- Floor of a washing drone's centre frame; outdoors, wet; 300 a year.
- Datum: aircraft centre, x right, y back, mm.
- Arm blocks: faces 215 out at 0°/180°, 275 at 60°/120°, 178 at 240°/300°. M4, 14 and 36 inboard, 13 aside. Each brings up to 56 N m, shared with a plate 40 above.
- Cover outline, right half: (22,-192) (46,-179) (138,-126) (141,-100) (175,-96) (215,∓35) (175,96) (140,125) (168,221) (107,256), corners R9. Stay 2.5 inside.
- M4: legs, four on Ø24 at (±143,-62) (±142,82), 45° off bearings -22° and 49°; posts (±93,-85) (±93,35); hangers (±54,-85) (0,-97); pillars (±41,-89) (±44,-27) (±44,173).
- M3: rim (±27,-175) (±186,±57) (±126,130) (±70,242); cheeks, 21 inboard of front faces, 28 aside; camera (±5,-170.5); radio (0,-144) (0,-128); boards 114×110 about (0,105), 62×44 about (0,-80).
- Ø12 grommets: (±188,-34) (-20,35) (34,-38). M6 aerials: (±106,-50).

Nearly everything asked of this plate is a hole in the right place, so it is a flat laser-cut sheet: one program cuts the outline and all the holes without tooling. With its partner 40 mm above, it takes an arm's 56 N m as a push or pull of 56 / 0.042 = 1.3 kN in its own plane. Sheet is strong in that direction, and 2 mm of 6061-T6 is enough.

The outline follows the cover 2.5 mm inside it, with its corners rounded to suit. M4 screws get 4.5 mm holes and M3 screws 3.4 mm, which takes up the scatter of many bolted neighbours. The aerials' holes are 6.2 mm, close on their studs.

Four 3 mm drain holes let out water that gets past the seals. The floor otherwise stays closed, since spray comes from below too. Anodising protects it in wash water.

CAD program (CadQuery, mm):

```python
"""Lower plate."""

from math import acos, cos, radians, sin, tan
import cadquery as cq

CLEAR = {3: 3.4, 4: 4.5, 5: 5.5}
PLATE = 2
LOWER_INSET = 2.5
SIDE_FACE, REAR_FACE, FRONT_FACE = 215, 275, 178  # from the centre to where each arm leaves the cover
ARMS = [(0, SIDE_FACE, 1, -85), (60, REAR_FACE, -1, -80), (120, REAR_FACE, 1, 80), (180, SIDE_FACE, -1, 85), (240, FRONT_FACE, 1, 15), (300, FRONT_FACE, -1, -15)]
COVER_CORNER = 9
NOSE = (22, -192)
LOBE_HALF, FRONT_LOBE = 35, (-50, 56)
FRONT_WAIST = [(141, -100), (175, -96)]
REAR_WAIST = [(175, 96), (140, 125)]
RIM_SCREWS = [(27, -175), (186, -57), (186, 57), (126, 130), (70, 242)]
CHEEK_SCREW = (-21, 28)
CAMERA_Y = -170.5
BLOCK_SCREWS = [(x, y) for x in (-36, -14) for y in (-13, 13)]
FRONT_LEG, REAR_LEG = (143, -62, -22, 16), (142, 82, 49, 23)  # a right leg's top, bearing from +x and splay; the rear feet stand against the jet's recoil
SOCKET_PCD = 24
RADAR_Y = -89
PACK_Y = 73
TRAY_SCREWS = [(44, PACK_Y - 100), (44, PACK_Y + 100)]
POST_X, FRONT_Y, REAR_Y = 93, -85, 35
STAY_X = 54
CROWN_Y = -97
POWER_AT = (0, 105)
POWER_HOLES = (114, 110)
PAYLOAD_AT = (0, -80)
PAYLOAD_HOLES = (62, 44)
RADIO_AT = (0, -136)
AERIAL_AT = (106, -50)
AERIAL_HOLE = 6.2
UNIT_SCREW = 8
LOOP_AT, RECEIVER_WAY, BEACON_WAY = (188, -34), (-20, 35), (34, -38)


def both(points):
    """The points and their mirror images across the middle plane."""
    return [(side * x, *rest) for x, *rest in points for side in (1, -1)]


def closed(half):
    """An outline from its right half."""
    return half + [(-x, y) for x, y in reversed(half)]


def swung(x, y, angle):
    """A point turned about the origin."""
    c, s = cos(radians(angle)), sin(radians(angle))
    return x * c - y * s, x * s + y * c


def ring_of(diameter, count=4, start=45):
    return [swung(diameter / 2, 0, start + k * 360 / count) for k in range(count)]


def corners(middle, size):
    return [(middle[0] + i * size[0] / 2, middle[1] + j * size[1] / 2) for i in (1, -1) for j in (1, -1)]


def unit_screws(middle):
    return [(middle[0], middle[1] + y) for y in (-UNIT_SCREW, UNIT_SCREW)]


def on_arms(points, arms=ARMS):
    """Points of the hinge's frame, at every arm."""
    return [swung(face + x, y, bearing) for bearing, face, *_ in arms for x, y in points]


def inset(points, by):
    """A counter-clockwise outline with every side moved inward."""
    out = []
    for a, b, c in zip(points[-1:] + points, points, points[1:] + points):
        u, v = (cq.Vector(b) - cq.Vector(a)).normalized(), (cq.Vector(c) - cq.Vector(b)).normalized()
        k = by / (1 + u.dot(v))
        out.append((b[0] - (u.y + v.y) * k, b[1] + (u.x + v.x) * k))
    return out


def corner_arc(a, b, c, r):
    """Start, middle and end of the arc that rounds the corner b between a and c."""
    u, v = (a - b).normalized(), (c - b).normalized()
    half = acos(u.dot(v)) / 2
    points = b + u * (r / tan(half)), b + (u + v).normalized() * (r / sin(half) - r), b + v * (r / tan(half))
    return [(p.x, p.y) for p in points]


def rounded_corners(points, radius, by):
    """Each corner of an outline that is moved inward, between its neighbours and with its radius."""
    moved = [cq.Vector(p) for p in inset(points, by)]
    return [(a, b, c, max(radius - by, 2) if (b - a).cross(c - b).z > 0 else radius + by) for a, b, c in zip(moved[-1:] + moved, moved, moved[1:] + moved)]


def outline(points, radius, by=0.0):
    """The outline with round corners, moved inward."""
    arcs = [corner_arc(*corner) for corner in rounded_corners(points, radius, by)]
    path = cq.Workplane("XY").moveTo(*arcs[-1][2])
    for start, middle, end in arcs:
        path = path.lineTo(*start).threePointArc(middle, end)
    return path.close()


BODY = closed([NOSE, *[swung(FRONT_FACE, y, 300) for y in FRONT_LOBE], *FRONT_WAIST, (SIDE_FACE, -LOBE_HALF), (SIDE_FACE, LOBE_HALF), *REAR_WAIST, *[swung(REAR_FACE, y, 60) for y in (-LOBE_HALF, LOBE_HALF)]])
FRONT_ARMS = [arm for arm in ARMS if arm[1] == FRONT_FACE]
LEGS = [(side * x, y, 90 + side * (bearing - 90), splay) for x, y, bearing, splay in (FRONT_LEG, REAR_LEG) for side in (1, -1)]
POSTS = both([(POST_X, FRONT_Y), (POST_X, REAR_Y)])
STAYS = both([(STAY_X, FRONT_Y)])
HANGERS = STAYS + [(0, CROWN_Y)]
LEG_SCREWS = [(x + dx, y + dy) for x, y, bearing, _ in LEGS for dx, dy in ring_of(SOCKET_PCD, start=bearing + 45)]
BOARD_SCREWS = corners(POWER_AT, POWER_HOLES) + corners(PAYLOAD_AT, PAYLOAD_HOLES)
FLOOR_SCREWS = unit_screws(RADIO_AT) + both([(5, CAMERA_Y)])
NOSE_PILLARS = both([(41, RADAR_Y)])
DECK_PILLARS = NOSE_PILLARS + both(TRAY_SCREWS)
PILLARS = POSTS + DECK_PILLARS
BELLY_WAYS = both([LOOP_AT]) + [RECEIVER_WAY, BEACON_WAY]
DRAINS = both([(80, -5), (60, 200)])
CHEEK_SCREWS = on_arms([CHEEK_SCREW, (CHEEK_SCREW[0], -CHEEK_SCREW[1])], FRONT_ARMS)

result = (
    outline(BODY, COVER_CORNER, by=LOWER_INSET)
    .extrude(PLATE)
    .pushPoints(on_arms(BLOCK_SCREWS) + PILLARS + LEG_SCREWS + HANGERS)
    .circle(CLEAR[4] / 2)
    .cutBlind(PLATE)
    .pushPoints(FLOOR_SCREWS + CHEEK_SCREWS + both(RIM_SCREWS) + BOARD_SCREWS)
    .circle(CLEAR[3] / 2)
    .cutBlind(PLATE)
    .pushPoints(BELLY_WAYS)
    .circle(12 / 2)
    .cutBlind(PLATE)
    .pushPoints(both([AERIAL_AT]))
    .circle(AERIAL_HOLE / 2)
    .cutBlind(PLATE)
    .pushPoints(DRAINS)
    .circle(3 / 2)
    .cutBlind(PLATE)
)
```
